Four of these hold up the drone's camera and keep the rotors' shaking out of the picture. They carry about 12 g between them, and the rotors shake at 110 Hz in hover.

Each one joins two plates. The upper one belongs to the drone's body, and the lower one hangs from it with the camera, so the weight pulls on the dampers. Counting from the underside of the lower plate, that plate is 1.1 mm thick, then comes a gap of 5.6 mm, then the upper plate of 1.2 mm. Both have a round hole of 2.6 mm on one line. In the gap there is a round space 7 mm across.

An assembler fits them by hand, the lower end first and then the upper, with no glue and no tools beyond tweezers. Outdoor temperatures. 200,000 a year.

To filter 110 Hz the camera should bounce at a third of that or less. A solid rubber post in a 5.6 mm gap would be too stiff under 3 g, so the spring is a ring standing on edge, which bends instead of being stretched. It is 5.2 mm across, 0.8 mm thick and 1.6 mm wide, and clears the 7 mm space by 0.8 mm.

In silicone of 30 Shore A I expect about 0.13 N/mm, to be measured. Four of them under 12 g give some 33 Hz, and the camera sags only 0.2 mm.

Each end has a 2.6 mm neck that fills its hole, between a collar and a 3.6 mm head. The head tapers into a 1.6 mm tail, by which it is pulled through. The upper tail is longer, 3.6 mm against 2.4 mm. Pressed in a mould that parts along the axis, the whole damper comes out in one piece.

CAD program (CadQuery, mm):

```python
"""Damper. From the underside of the lower plate: a ring spring between two collared necks, whose heads are drawn through their holes by the tails"""

import cadquery as cq

WALL = 1.2
CRADLE_LID_T = 1.1
DAMPER_NECK, DAMPER_HEAD, DAMPER_TAIL, DAMPER_TAILS = 2.6, 3.6, 1.6, (2.4, 3.6)  # tails below and above
DAMPER_GAP = 5.6
DAMPER_RING = 5.2
DAMPER_WALL = 0.8
DAMPER_W = 1.6

neck, head, tail = DAMPER_NECK / 2, DAMPER_HEAD / 2, DAMPER_TAIL / 2
low, high = CRADLE_LID_T, CRADLE_LID_T + DAMPER_GAP

# 0.13 N/mm in 30 Shore A: the camera's six modes lie from 10 to 53 Hz, and the rotors hover at 110
damper = (
    cq.Workplane("XZ", origin=(0, 0, (low + high) / 2))
    .circle(DAMPER_RING / 2)
    .circle(DAMPER_RING / 2 - DAMPER_WALL)
    .extrude(DAMPER_W / 2, both=True)
)
for root, way, plate, length in zip((low, high), (-1, 1), (CRADLE_LID_T, WALL), DAMPER_TAILS):
    stud = [(0, -0.6), (head, -0.6), (head, 0), (neck, 0), (neck, plate), (head, plate), (head, plate + 0.4), (tail, plate + 1.6), (tail, plate + 1.6 + length), (0, plate + 1.6 + length)]
    damper = damper.union(
        cq.Workplane("XZ")
        .polyline([(r, root + way * z) for r, z in stud])
        .close()
        .revolve(360, (0, 0), (0, 1))
    )

result = damper
```
